When a breaker's trip magnet pulls, this hinged part swings about 5° and pushes the trip bar. Positions are from its 3 mm hinge pin: x sideways, "behind" toward the magnet, "ahead" the other way.

- Magnet: a 9 mm round pole, centred 11.8 mm behind and 6.2 mm below the pin. It gives about 5 N.
- Steel cheeks on both sides, 21.5 mm apart, complete the magnetic circuit.
- Trip bar pad: x = −3.5 to 1.5, 3.8 mm ahead, 28 to 30 mm below. It must move at least 0.9 mm, with some to spare. There must be a little idle travel first.
- Resting stop: a copper edge at x = −9.2 to −5.4, 1.6 mm ahead, 38 to 41 mm below.
- Return spring: hooks on at x = −11, 25.5 mm below.
- A test button presses from above, 13.8 mm behind.
- Each unit's release point must be adjustable at assembly.

Flux, hinge, stop and trip finger all fit in one stamping of 1.5 mm soft steel.

- A flat web lies over the pole. Its sides turn up into ears that carry the 3.1 mm hinge holes. The part is 21.2 mm wide, so flux crosses only 0.15 mm to each cheek.
- Two strips bend down ahead of the hinge. The tail, 3.5 mm wide, meets the copper stop and so sets the magnet's open gap. A lug on it takes the return spring.
- The finger, 3 mm wide, reaches the trip bar about 29 mm below the hinge. A swing of 5° moves it 29 × tan 5° = 2.5 mm. Of this, 0.7 mm is idle, which leaves 1.8 mm for the 0.9 mm needed.
- The finger is a separate strip, so it can be bent for calibration without changing the magnet's gap.

Mild steel bends without cracking and is a good magnetic path. It is zinc-plated.

The model, in CadQuery:

```python
"""Armature, drawn level over the magnet's pole, 4.3 degrees on from rest. y runs ahead and z up; the hinge pin is at y = -28.2, z = 63.5.
Its tail rests on the copper stop and sets the magnet's gap; its finger drives the trip bar, and at calibration is bent,
no more than 16 mm below the pin, where the case leaves it open, until the breaker trips with 1 mm of the finger's travel left."""

from math import acos, cos, degrees, radians, sin
import cadquery as cq

LENGTH, WIDTH = 150, 67
SIDE = WIDTH / 2
ROOF = 76
STRAP_Z = 22.5
PIN = 3
PLAY = 0.1
HOLE = PIN + PLAY
TRIP_BAR_Z = 33.3
LEVEL = 4.3
POT_Y = -40
POT_Z = (10, 55.8)
CAP_T = 1.5
MAGNET_T = 1.5
ARMATURE_IN = 9.1
ARMATURE_PIN, ARMATURE_Z = cq.Vector(-28.2, 63.5), POT_Z[1] + CAP_T + 0.2
TAIL_X = (-8, -4.5)
FINGER_X = (-2.5, 0.5)
TAIL_Y = -26.6
RETURN_X = -11
RETURN_Z = 38
RETURN_HOLE = 1.6


def turned(point, angle, about=cq.Vector(0, 0)):
    arm, a = point - about, radians(angle)
    return about + cq.Vector(arm.x * cos(a) - arm.y * sin(a), arm.x * sin(a) + arm.y * cos(a))


def outline(*rounds):
    """The side outline drawn anticlockwise round (centre, radius) circles; a negative radius is a hollow."""
    rounds = [(cq.Vector(*centre), radius) for centre, radius in rounds]
    runs = []
    for (a, ra), (b, rb) in zip(rounds, rounds[1:] + rounds[:1]):
        out = turned((b - a).normalized(), -degrees(acos((ra - rb) / (b - a).Length)))
        runs.append((a + out * ra, b + out * rb))
    side = cq.Workplane("YZ").moveTo(runs[0][0].x, runs[0][0].y)
    for (_, end), (onward, _) in zip(runs, runs[1:] + runs[:1]):
        side = side.lineTo(end.x, end.y)
        if (onward - end).Length > 1e-4:
            side = side.tangentArcPoint((onward.x, onward.y), relative=False)
    return side.close()


def folded(start, knee, tip, xs, t, r):
    """A strip along a level line from start to knee, then down to tip, with inner bend radius r."""
    down = (tip - knee).normalized()
    up, out = cq.Vector(0, t / 2), cq.Vector(-down.y, down.x) * (t / 2)
    mitre = (up + out) * (1 / (1 + up.dot(out) / (t / 2) ** 2))
    outer, inner = knee + mitre, knee - mitre
    corners = [start + up, outer, tip + out, tip - out, inner, start - up]
    x = sum(xs) / 2
    return (
        cq.Workplane("YZ", origin=(x, 0, 0))
        .polyline([(p.x, p.y) for p in corners])
        .close()
        .extrude((xs[1] - xs[0]) / 2, both=True)
        .edges(cq.selectors.NearestToPointSelector((x, outer.x, outer.y)))
        .fillet(r + t)
        .edges(cq.selectors.NearestToPointSelector((x, inner.x, inner.y)))
        .fillet(r)
    )


t, r = MAGNET_T, 0.8
rear, front, z = POT_Y - 5.5, ARMATURE_PIN.x - 0.5, ARMATURE_Z + t / 2

# a U of strip, its legs cut to the side outline
inside = (
    cq.Workplane("XY", origin=(0, 0, ARMATURE_Z + t))
    .box(2 * ARMATURE_IN, LENGTH, ROOF - ARMATURE_Z, centered=(True, True, False))
    .edges("|Y and <Z")
    .fillet(r)
)
side = outline(
    ((rear, 0), 0),
    ((front, 0), 0),
    ((front + 0.6, ARMATURE_Z + t + 0.6), -0.6),
    ((ARMATURE_PIN.x, ARMATURE_PIN.y), 3.2),
    ((rear + 2, ARMATURE_PIN.y + 1.2), 2),
).extrude(SIDE, both=True)
armature = (
    cq.Workplane("XY", origin=(0, 0, ARMATURE_Z))
    .box(2 * (ARMATURE_IN + t), LENGTH, ROOF - ARMATURE_Z, centered=(True, True, False))
    .edges("|Y and <Z")
    .fillet(r + t)
    .cut(inside)
    .intersect(side)
)

pin_hole = cq.Workplane("YZ").moveTo(ARMATURE_PIN.x, ARMATURE_PIN.y).circle(HOLE / 2).extrude(SIDE, both=True)
armature = armature.cut(pin_hole)

for xs, end in ((TAIL_X, STRAP_Z + 0.5), (FINGER_X, TRIP_BAR_Z - 1)):
    knee, tip = (turned(cq.Vector(TAIL_Y + t / 2, height), LEVEL, ARMATURE_PIN) for height in (z, end))
    knee += (tip - knee) * ((knee.y - z) / (knee.y - tip.y))
    armature = armature.union(folded(cq.Vector(front - 1, z), knee, tip, xs, t, r))

# lug for the return spring
lug_x = (RETURN_X - 2.4, TAIL_X[1])
lug = (
    cq.Workplane("XZ", origin=(0, TAIL_Y, 0))
    .moveTo(sum(lug_x) / 2, RETURN_Z)
    .rect(lug_x[1] - lug_x[0], 2 * 2.4)
    .moveTo(RETURN_X, RETURN_Z)
    .circle(RETURN_HOLE / 2)
    .extrude(-t)
    .rotate((0, ARMATURE_PIN.x, ARMATURE_PIN.y), (1, ARMATURE_PIN.x, ARMATURE_PIN.y), LEVEL)
)
armature = armature.union(lug)

result = armature
```
